A tennis ball machine sweeps from side to side on a base that stays still on the court. Design that base.

- Datum: the machine's centre line, x across, y rearward.
- Four screw-in rubber feet, M6, at (±96, −145) and (±96, 148), hold its underside 19.5 above the court.
- A turntable ring, 200 across, lies on top, centred at (0, 15). Its four M5 threads are on a radius of 94, at 45° to the axes.
- A gear segment on top takes M4 screws at (−15, 15), (−28, 4) and (−28, 26).
- An M6 magnet screw stands at (−20, 78).
- A marker strip, 378 × 46, goes underneath across y = −192, on M4 screws at x = ±85.
- Weight and recoil together put up to 235 N on a rear foot.
- Keep 5 clear of the court. Outdoor use; 2,000 a year.

The base is flat with many holes, so I cut it by laser from 2.5 mm 5052-H32 and fold it. That needs no tool at 2,000 a year, and the alloy stands outdoor use bare.

The nearest ring screw is 73 from a rear foot. Taking a strip 100 wide, 235 × 73 / (100 × 2.5² / 6) = 165 MPa. The alloy's yield is typically about 190, but only about 160 is guaranteed, so the flat sheet alone isn't enough. Lips turned down on all four sides make up for that. With a side lip along its edge, the same strip has a second moment of about 2,110 mm⁴ and its farthest fibre 12.9 away, so 235 × 73 × 12.9 / 2,110 = 105 MPa, which holds. The lips reach 12.5 below the sheet, which leaves 7 over the court.

The side lips start behind the marker strip, because the strip runs out past both edges there. The holes for feet, magnet, strip and gear segment are sized for self-clinching nuts, 8.7 for M6 and 5.4 for M4, since 2.5 mm is too thin for a good thread. The ring has its own threads, so its holes are plain 5.5 clearance.

The part in build123d (millimetres):

```python
"""Platform."""

from math import cos, radians, sin
from build123d import *

SIDES = (-1, 1)
PLATE = 2.5
M5_CLEAR = 5.5
CLINCH = {4: (5.4, 7.9, 2), 6: (8.7, 11, 4)}  # self-clinching nuts: hole, body, height
SWEEP_Y = 15
PLATFORM_HALF = 115
PLATFORM_ENDS = (-219, 167)
PLATFORM_LIP = 10
FEET = [(s * 96, y) for y in (-145, 148) for s in SIDES]
RING_SCREWS_OUT = 94
SWEEP_HOME = (-20, 78)
SWEEP_SECTOR_SCREWS = [(-15, 0), (-28, -11), (-28, 11)]
MARKER, MARKER_Y, MARKER_SCREWS = (378, 46, 3), -192, (-85, 85)


def polar(r, angle):
    return r * cos(radians(angle)), r * sin(radians(angle))


def rounded(corners):
    """A face with corners (x, y, radius)."""
    with BuildSketch() as outline:
        Polygon(*[c[:2] for c in corners], align=None)
        for x, y, r in corners:
            if r:
                fillet(outline.vertices().sort_by_distance((x, y, 0))[0], r)
    return outline.sketch


def fold(plane, a, b, angle, thick, radius=None):
    """Adds a bend along the edge a to b of a sheet that lies on plane, to its right. Gives the plane of the flange: x along the edge, y outward."""
    a, b = plane.from_local_coords(a), plane.from_local_coords(b)
    along, up, radius = (b - a).normalized(), plane.z_dir, radius or thick
    hinge = Axis(a + up * (thick + radius if angle > 0 else -radius), along if angle > 0 else -along)
    revolve(Face(Wire.make_polygon([a, b, b + up * thick, a + up * thick])), hinge, abs(angle))
    turn = Axis((0, 0, 0), hinge.direction)
    return Plane(hinge.position + (a - hinge.position).rotate(turn, abs(angle)), x_dir=along, z_dir=up.rotate(turn, abs(angle)))


def flange(plane, a, b, angle, thick, wide, r=2):
    """A bend and a plain flange with rounded corners."""
    side, long = fold(plane, a, b, angle, thick), (Vector(b) - Vector(a)).length
    extrude(side * rounded([(0, 0, 0), (long, 0, 0), (long, wide, r), (0, wide, r)]), thick, side.z_dir)
    return side


def ring_screws(r):
    return [(x, y + SWEEP_Y) for x, y in (polar(r, 45 + 90 * k) for k in range(4))]


front, rear = PLATFORM_ENDS
start = MARKER_Y + MARKER[1] / 2 + 4      # the side lips begin behind the marker
with BuildPart() as platform:
    with BuildSketch():
        add(rounded([(-PLATFORM_HALF, front, 0), (PLATFORM_HALF, front, 0), (PLATFORM_HALF, rear, 0), (-PLATFORM_HALF, rear, 0)]))
        for d, holes in ((CLINCH[6][0], [*FEET, SWEEP_HOME]), (M5_CLEAR, ring_screws(RING_SCREWS_OUT)),
                         (CLINCH[4][0], [(x, MARKER_Y) for x in MARKER_SCREWS] + [(x, y + SWEEP_Y) for x, y in SWEEP_SECTOR_SCREWS])):
            with Locations(*holes):
                Circle(d / 2, mode=Mode.SUBTRACT)
    extrude(amount=PLATE)
    for a, b in (((PLATFORM_HALF - 3, front), (3 - PLATFORM_HALF, front)), ((-PLATFORM_HALF, start), (-PLATFORM_HALF, rear - 3)),
                 ((3 - PLATFORM_HALF, rear), (PLATFORM_HALF - 3, rear)), ((PLATFORM_HALF, rear - 3), (PLATFORM_HALF, start))):
        flange(Plane.XY, a, b, -90, PLATE, PLATFORM_LIP)

result = platform.part
```
